Where the robot's forearm starts, a tube has to stand on the elbow joint. You're designing the fitting between them, 30 a year.

Zero is the elbow's flat face, on the tube's axis. The face reaches 33 from the axis at 0°, and 35 on its other three sides. The face has six M6 threads on a 46 circle at 40, 90, 140, 220, 270 and 320°, and two 4 mm dowels on the same circle at 65 and 245°. A 9 mm cable hole comes up 24 from the axis at 0°.

The tube is 70 outside and 63 inside, and its end is at height 12. It has eight 4.5 holes evenly round it at height 20, the first at 22.5°. Its far end is open while you fit it.

The worst load comes when the elbow pushes the forearm against something: up to 484 N m of bending. Rain mustn't get in.

The screws have to sit inside the tube, as the face offers no room outside it. So I turn a cup from 6061-T6 bar: a 70 mm flange that carries the tube's end at height 12, and a plug of 62.9 that goes 32 mm up inside it.

The plug is bonded with an even 0.05 mm of glue that also seals. The bending puts 484,000 / (π × 31.5² × 32) = 4.9 MPa of shear on the bond. Eight M4 threads in the plug take screws through the tube's holes, which hold it while the glue cures and stay as a safeguard.

The floor is 7 mm thick, with six M6 clearance holes and two dowel holes. A 57.4 bore leaves room for the screw heads, and a long key reaches them through the open tube. The plug's wall sees 484,000 / 7,490 = 65 MPa. A 9 mm hole passes the cable, beside a 35 mm central one. The glue doesn't reach the seam between flange and elbow, so a bead of sealant round the flange keeps the rain out there.

The part in build123d (millimetres):

```python
"""Root foot."""

import math
from dataclasses import dataclass
from build123d import *

SLIP = 0.02  # clearance of a bearing ring that is pushed on by hand
REAMED = 0.03  # clearance of a small reamed hole
BOND = 0.1  # glue gap of a tube joint, on the diameter
LEAD_IN = 0.5
PITCH = {3: 0.5, 4: 0.7, 5: 0.8, 6: 1.0, 8: 1.25, 10: 1.5, 12: 1.5}  # ISO 261
CLEAR = {3: 3.4, 4: 4.5, 5: 5.5, 6: 6.6, 8: 9, 10: 11}  # ISO 273 medium
COUNTERBORE = {3: 6.2, 4: 7.8, 5: 9.4, 6: 11, 8: 14}
SUNK_HEAD = {3: (6.72, 2), 4: (8.96, 2.5), 5: (11.2, 3), 6: (13.44, 4)}  # ISO 10642: head, key
BEARING = {"6009": (45, 75, 16), "6205": (25, 52, 15), "6805": (25, 37, 7), "6803": (17, 26, 5), "6700": (10, 15, 4), "MR128": (8, 12, 3.5),
           "3000": (10, 26, 12), "3001": (12, 28, 12), "3004": (20, 42, 16)}  # ISO 15: bore, outside, width
DOWEL_D = 4
WASHER_T = 1
FLIP = Rot(180, 0, 0)
ON = (Align.CENTER, Align.CENTER, Align.MIN)
UNDER = (Align.CENTER, Align.CENTER, Align.MAX)


@dataclass(eq=False)
class Screws:
    """A pattern of like screws. Each seat lies under a head, with z pointing out of the work; grip is the clamped length.

    sheet: the thickness of a sheet too thin to tap, which has nuts behind it. washer: the piece under each head.
    Every screw without a lock nut gets medium thread lock, which also seals it.
    """
    m: int
    length: int
    grip: float
    seats: list
    head: str = "Cap"
    sheet: float = 0
    washer: str = ""
    washer_t: float = WASHER_T

    @property
    def name(self):
        return f"{self.head} screw M{self.m}x{self.length}"


def polar(r, angle):
    return r * math.cos(math.radians(angle)), r * math.sin(math.radians(angle))


def spread(count, start=0.0):
    return [start + 360 * k / count for k in range(count)]


def spots(points, z, down=False):
    return [Pos(x, y, z) * (FLIP if down else Pos()) for x, y in points]


def circle(pcd, angles, z, down=False):
    return spots([polar(pcd / 2, a) for a in angles], z, down)


def radial(d, angles, z):
    return [Rot(0, 0, a) * Pos(d / 2, 0, z) * Rot(0, 90, 0) for a in angles]


def within(place, seats):
    return [place * seat for seat in seats]


GASKET_T = 1.5  # as cut; the screws squeeze it by about 0.2
LID_T = 3.04
BOARD_T = 1.6
STANDOFF = 15
SHIELD_T, SHIELD_WEB, SPIGOT, LIP = 14, 7, 3, 1.5
GROOVE_W = 2
HUB_RELIEF = 0.5  # between a hub's floor and its carrier
BEARING_LIP, KEEPER_T, SPACER_T = 2, 1.9, 3  # each rotor's front bearing is held both ways: by lip and keeper outside, by collar and spacer inside
SPLINE_ANGLES = spread(16, 11.25)  # the holes in the circular spline of a CSG set


@dataclass(eq=False)
class Motor:
    """A frameless motor; end is how far the windings stand out of the stack."""
    d: float
    stack: float
    end: float
    gap_d: float
    bore: float
    rim: float


@dataclass(eq=False)
class Spindle:
    """What the rotor shafts of one size share: bearings, key, cable liner and brake."""
    name: str
    d: float
    bore: float
    bearing: str
    key: int
    liner: tuple  # the stock tube; one that is too large for its bearing is ground down
    liner_bearing: str
    brake_d: float
    brake_t: float
    brake_pcd: float
    brake_m: int
    brake_screw: int

    def __post_init__(self):
        self.liner_d = min(self.liner[0], BEARING[self.liner_bearing][0] - SLIP)
        self.liner_seat = round(self.liner_d + BOND, 1)
        self.brake_screws = Screws(self.brake_m, self.brake_screw, self.brake_t, circle(self.brake_pcd, spread(3, 30), self.brake_t))
        self.keeper_screws = Screws(3, 8, KEEPER_T, circle(BEARING[self.bearing][1] + 9, spread(4, 45), KEEPER_T), "Button")


LARGE = Spindle("Large", d=20, bore=12, bearing="6805", key=4, liner=(10.2, 0.9), liner_bearing="6700", brake_d=84, brake_t=19, brake_pcd=76, brake_m=4, brake_screw=25)


@dataclass(eq=False)
class PitchJoint:
    """A drum joint. z runs along its axis toward the output, from the circular spline's face; x points at the link."""
    name: str
    drum_d: float
    cap_d: float
    skirt_d: float
    seal_d: float  # of the carrier, under the hub's skirt
    cover_d: float
    cover_t: float
    housing_end: float
    cover_end: float
    link_plane: float  # where the link on the hub lies
    boss_face: float
    boss_width: float
    motor: Motor
    spindle: Spindle
    spline: tuple  # outside, width, bolt circle, pitch circle of the teeth
    cup: tuple  # length; its boss's outside, thickness, bore and bolt circle
    ring: tuple  # crossed roller bearing: bore, outside, width, inner and outer bolt circles, holes in each
    threads: tuple  # of the circular spline, the bearing, the shield and the cup
    lengths: tuple  # of the screws in spline, cup, outer ring and hub
    cup_room: float
    clamp_t: float  # of the ring under the heads of the cup's screws
    spool_t: float
    hub_t: float
    floor_t: float  # of the hub, which takes the link's side load to the bearing
    cable_rise: float
    cable_hole: float
    gallery: tuple  # radius and diameter of the cable way past the stator
    setback: float = 0  # the motor lies so much further back, where the housing goes on under the cover

    def __post_init__(self):
        gear_m, ring_m, shield_m, cup_m = self.threads
        self.seat = self.cup[0] + self.spool_t
        self.face = self.seat + self.ring[2]
        self.top = self.face + self.hub_t
        self.floor = self.face + HUB_RELIEF + self.floor_t
        self.hub_seal = self.face - LIP - GROOVE_W
        self.cable_level = self.face + self.cable_rise
        self.channel_w = self.cable_hole + 1
        self.channel_floor = self.cable_level - self.channel_w / 2
        self.hub_foot = -self.spline[1] - 3
        self.web = self.hub_foot - SPACER_T
        self.front_bearing = self.web - BEARING[self.spindle.bearing][2]
        self.seam = self.housing_end + self.setback
        self.stack_top = self.front_bearing - BEARING_LIP - self.setback - self.motor.end - 2
        self.stack_foot = self.stack_top - self.motor.stack
        self.rear_bearing = self.housing_end + SPIGOT - BEARING[self.spindle.bearing][2]
        self.brake_face = self.housing_end - SHIELD_WEB
        self.shaft_end = self.brake_face - self.spindle.brake_t - 8
        self.liner_end = self.brake_face - self.spindle.brake_t - STANDOFF - BOARD_T
        self.shield_d = self.cover_d - 2 * self.cover_t - 0.3
        grip = self.lengths[0] - 1.6 * gear_m
        ring_angles = spread(self.ring[5], 180 / self.ring[5])
        self.covered = [a for a in SPLINE_ANGLES if any(abs(a - b) < 5 for b in ring_angles)]  # these holes lie under the output bearing's screws
        self.spline_screws = Screws(gear_m, self.lengths[0], grip, circle(self.spline[2], [a for a in SPLINE_ANGLES if a not in self.covered], grip - self.spline[1]))
        grip = self.cup[2] + self.clamp_t
        self.cup_screws = Screws(cup_m, self.lengths[1], grip, circle(self.cup[4], spread(8), self.cup[0] - grip, down=True))
        grip = self.ring[2] - ring_m - 0.4
        self.ring_screws = Screws(ring_m, self.lengths[2], grip, circle(self.ring[4], ring_angles, self.seat + grip))
        self.hub_screws = Screws(ring_m, self.lengths[3], self.floor - self.seat, circle(self.ring[3], spread(self.ring[5], 22.5 if self.ring[5] == 8 else 37.5), self.floor))
        self.lid_screws = Screws(3, 10, LID_T + GASKET_T, circle(self.cap_d - 10, spread(4, 45), self.top + GASKET_T + LID_T), "Countersunk")
        self.shield_screws = Screws(shield_m, 20, SHIELD_T, circle(round(self.shield_d) - 2 * shield_m - 3, spread(4, 45), self.housing_end - SHIELD_T, down=True))
        self.cover_screws = Screws(3, 8, self.cover_t, radial(self.cover_d, (80, 180, 280), self.housing_end - 4.5), "Button")
        self.cover_seal = self.housing_end - SHIELD_T + 2  # inboard of the cover's screw holes


ELBOW = PitchJoint("Elbow", drum_d=114, cap_d=118, skirt_d=118, seal_d=114, cover_d=117, cover_t=1.52, housing_end=-77, cover_end=-166, link_plane=37, boss_face=72, boss_width=70,
                   motor=Motor(d=85, stack=23, end=5.5, gap_d=63, bore=51, rim=2.2), spindle=LARGE,
                   spline=(110, 14, 100, 81.3), cup=(23.8, 52, 6.8, 26, 40), ring=(35, 95, 15, 45, 83, 8), threads=(5, 4, 4, 8), lengths=(50, 20, 20, 35),
                   cup_room=8, clamp_t=4, spool_t=10.2, hub_t=21, floor_t=10, cable_rise=12, cable_hole=9, gallery=(49.5, 9))
ROOT_D = 70
ROOT_BORE = 63
COLLAR_PLUG = 32
ROOT_HOLE = 35
ROOT_FOOT_BORE = 57.4
ROOT_FOOT_T = 12
ROOT_SCREWS = Screws(6, 16, 7, circle(46, (40, 90, 140, 220, 270, 320), 7))
ROOT_DOWELS = circle(46, spread(2, 65), 0)
ROOT_PINS = Screws(4, 8, (ROOT_D - ROOT_BORE) / 2, radial(ROOT_D, spread(8, 22.5), ROOT_FOOT_T + 8), "Button")


def section(*points, hollow=False, edge=LEAD_IN):
    """Half section through (diameter, z) corners. The metal's square outside edges are broken; hollow: the section is of a bore."""
    corners = [Vector(d / 2, z) for d, z in points]
    if sum(a.X * b.Y - b.X * a.Y for a, b in zip(corners, corners[1:] + corners[:1])) < 0:
        corners.reverse()
    outline = []
    for before, corner, after in zip(corners[-1:] + corners[:-1], corners, corners[1:] + corners[:1]):
        come, go = corner - before, after - corner
        turn = come.normalized().cross(go.normalized()).Z * (-1 if hollow else 1)
        if edge and turn > 0.999 and corner.X > 0 and min(come.length, go.length) > 2.8 * edge:
            outline += [corner - come.normalized() * edge, corner + go.normalized() * edge]
        else:
            outline.append(corner)
    with BuildSketch(Plane.XZ) as half:
        Polygon(*outline, align=None)
    return half.sketch


def turn(*points, edge=LEAD_IN):
    revolve(section(*points, edge=edge), Axis.Z)


def drill(seats, d, top, bottom):
    """Holes along each seat's axis, between two heights above it."""
    with Locations(*[seat * Pos(0, 0, bottom) for seat in seats]):
        Cylinder(d / 2, top - bottom, align=ON, mode=Mode.SUBTRACT)


def clearance(screws, at=Pos(), recess=0):
    seats = within(at, screws.seats)
    drill(seats, CLEAR[screws.m], 0.5, -screws.grip - 0.5)
    if recess:
        drill(seats, COUNTERBORE[screws.m], recess, 0)
    if screws.head == "Countersunk":
        head = SUNK_HEAD[screws.m][0]
        with Locations(*seats):
            Cone(screws.m / 2, head / 2, (head - screws.m) / 2, align=UNDER, mode=Mode.SUBTRACT)


def tap(screws, at=Pos(), through=0):
    """Threads for a pattern: right through a wall, or blind with room for the tap and its drill."""
    seats, pitch = within(at, screws.seats), PITCH[screws.m]
    drill(seats, screws.m, 0.5 - screws.grip, -screws.grip - through if through else -screws.length - 1.6 * pitch)
    if not through:
        drill(seats, round(screws.m - pitch + 0.01, 1), -screws.length, -screws.length - 3.4 * pitch)


def dowel_holes(seats, depth):
    drill(seats, DOWEL_D + REAMED, depth, 0)


plug, top = ROOT_BORE - BOND, ROOT_FOOT_T + COLLAR_PLUG
with BuildPart() as foot:
    turn((ROOT_HOLE, 0), (ROOT_D, 0), (ROOT_D, ROOT_FOOT_T), (plug, ROOT_FOOT_T), (plug, top), (ROOT_FOOT_BORE, top),
         (ROOT_FOOT_BORE, ROOT_SCREWS.grip), (ROOT_HOLE, ROOT_SCREWS.grip))
    clearance(ROOT_SCREWS)
    dowel_holes(ROOT_DOWELS, ROOT_SCREWS.grip)
    drill([Pos(ELBOW.cable_level - ELBOW.link_plane, 0, 0)], ELBOW.cable_hole, ROOT_SCREWS.grip, 0)
    tap(ROOT_PINS, through=4)

result = foot.part
```
